Design the tube of a double-acting cylinder that closes a grab's jaws; 120 are needed a year. Take the base end as datum.

- The piston is 90 mm across and 40 mm long, and its body moves between 25 and 290 mm from the datum.
- The base has a spigot 3 mm long that enters the bore, and is never taken off.
- A gland screws into the other end with an M95 × 2 thread, 21 mm long. It reaches 46 mm in and must stay 6 mm from the piston.
- Two port bosses, 30 mm across, sit at 22 and 298 mm, a quarter turn apart. Their feet lie 50 mm from the axis.
- Pressure reaches 330 bar on the base side and 250 bar on the gland side, where it pushes the gland out with 110 kN.
- Jaw plates 144 mm apart pass on either side.

The length adds up from the neighbours: 290 mm to the piston's far face at the end of its 225 mm travel, 6 mm of gap and 46 mm of gland make 342 mm.

S355 cylinder tube is weldable, which the base and ports need. A 105 mm outside leaves a 7.5 mm wall, and 330 bar puts 33 × 45 / 7.5 = 198 MPa round it. The flats for the port bosses cut the wall to 5 mm. That would be about 300 MPa without the welded boss, so those welds matter.

The gland thread ends in a relief 5 mm wide and 95.5 mm across. The steel left there carries the 110 kN at 74 MPa. A short taper from 92 mm down to the bore leads the seals in past the thread.

The base end has a 6 mm outside bevel for a full weld. Each port has an 8 mm oil hole. The bore is honed.

CAD program (FreeCAD, mm):

```python
"""Barrel."""

import FreeCAD as App
import Part
from FreeCAD import Vector
import math

WELD_GAP = 0.15
OIL_D = 8
BORE_D = 90
BARREL_D = 105
BARREL_BEVEL = 6
BARREL_L = 342
GLAND_THREAD = 95
GLAND_THREAD_L = 21
CYL_PORTS = [(22, (0, 1, 0)), (298, (1, 0, 0))]
PORT_BOSS_D = 30
PORT_SEAT = 50


def chamfered(corners):
    """The points of a profile (r, z); a third number is the chamfer at that corner."""
    points = []
    for before, here, after in zip(corners[-1:] + corners, corners, corners[1:] + corners[:1]):
        if len(here) != 3:
            points.append(here)
            continue
        for other in (before, after):
            share = here[2] / math.dist(here[:2], other[:2])
            points.append((here[0] + share * (other[0] - here[0]), here[1] + share * (other[1] - here[1])))
    return points


def section(corners):
    """Half the section of a round piece, to revolve about z."""
    points = [Vector(r, 0, z) for r, z in chamfered(corners)]
    return Part.Face(Part.makePolygon(points + points[:1]))


def drilling(at, way, *steps):
    """A stepped hole from a point along a direction; each step is (diameter, depth)."""
    return [Part.makeCylinder(d / 2, depth, Vector(*at), Vector(*way)) for d, depth in steps]


BARREL_RELIEF = (BARREL_L - GLAND_THREAD_L - 5, 5, GLAND_THREAD + 0.5)
BARREL_PROFILE = [(BORE_D / 2, 0, 0.6), (BARREL_D / 2, 0, BARREL_BEVEL), (BARREL_D / 2, BARREL_L, 1), (GLAND_THREAD / 2, BARREL_L, 0.5),
                  (GLAND_THREAD / 2, BARREL_RELIEF[0] + BARREL_RELIEF[1]), (BARREL_RELIEF[2] / 2, BARREL_RELIEF[0] + BARREL_RELIEF[1]),
                  (BARREL_RELIEF[2] / 2, BARREL_RELIEF[0]), (BORE_D / 2 + 1, BARREL_RELIEF[0]), (BORE_D / 2, BARREL_RELIEF[0] - 3)]
PORT_SEATS = [((PORT_SEAT * out[0], PORT_SEAT * out[1], z), out) for z, out in CYL_PORTS]

barrel = section(BARREL_PROFILE).revolve(Vector(0, 0, 0), Vector(0, 0, 1), 360)
for seat, out in PORT_SEATS:
    for hole in drilling(seat, out, (PORT_BOSS_D + 2 * WELD_GAP, 5)) + drilling((0, 0, seat[2]), out, (OIL_D, BARREL_D)):
        barrel = barrel.cut(hole)

result = barrel.removeSplitter()
Part.show(result)
```
